To keep a walk-behind mower running, the operator squeezes a bar against the handle's grip. Letting go applies the brakes.

- The bar joins two swinging levers whose inner faces are 908.4 mm apart. Each lever has a 5.5 mm hole for an M5 × 12 screw and is 4 mm thick.
- The levers' ends are rounded to 9 mm about that hole. They, and not the bar, must meet the 28 mm grip first, since they set the end of the swing.
- It takes about 40 N near the middle to hold, for up to an hour. Someone may lean on it with 300 N.
- It must be seen at a glance, and be comfortable in gloves.
- Rain; 20 a year.

A plain round bar is enough: 6061-T6, sawn to 908.4 mm, with an M5 thread 12 mm deep in each end. The screws pass the 4 mm levers and enter 8 mm. Red paint makes it easy to see.

The diameter follows from the levers. Their 9 mm tips must touch the grip first, so the bar has to be under 18 mm. At 16 mm it still fills a gloved hand and, if it stayed straight, would stop 1 mm short of the grip.

Under the hand it does not stay straight. The 40 N near the middle bends it 21 × 40 / 300 = 2.8 mm, so with 9 mm tips the bar would meet the grip first, with the levers still 1.8 mm off it. Another diameter is no cure: a thinner bar sags more, and a thicker one leaves less gap. So the levers' designer is asked to round their tips to 12 mm instead of 9 mm. That would make the gap 12 - 8 = 4 mm, and the levers would touch first, with the bent bar still 1.2 mm off the grip. The bar itself stays at 16 mm, but with the 9 mm tips it misses this need, so the levers must be changed before it is made.

That small gap also protects it. Held only at its ends, the bar would see 300 × 908 / 4 = 68 N m under a lean, or 169 MPa, and would sag about 21 mm. In fact it rests on the grip after 1 mm, or 4 mm with the larger tips, so the grip takes the lean.

The model, in CadQuery:

```python
"""Bail bar."""

import cadquery as cq

HALF = 15
SIDE_X = 475
INNER_X = SIDE_X - HALF
BAIL_D = 16
LEVER_T = 4
LEVER_GAP = 1.8
BAIL_L = 2 * (INNER_X - LEVER_GAP - LEVER_T)

result = (
    cq.Workplane("XY")
    .circle(BAIL_D / 2)
    .extrude(BAIL_L)
    .faces("<Z")
    .workplane()
    .hole(5, 12)
    .faces(">Z")
    .workplane()
    .hole(5, 12)
)
```
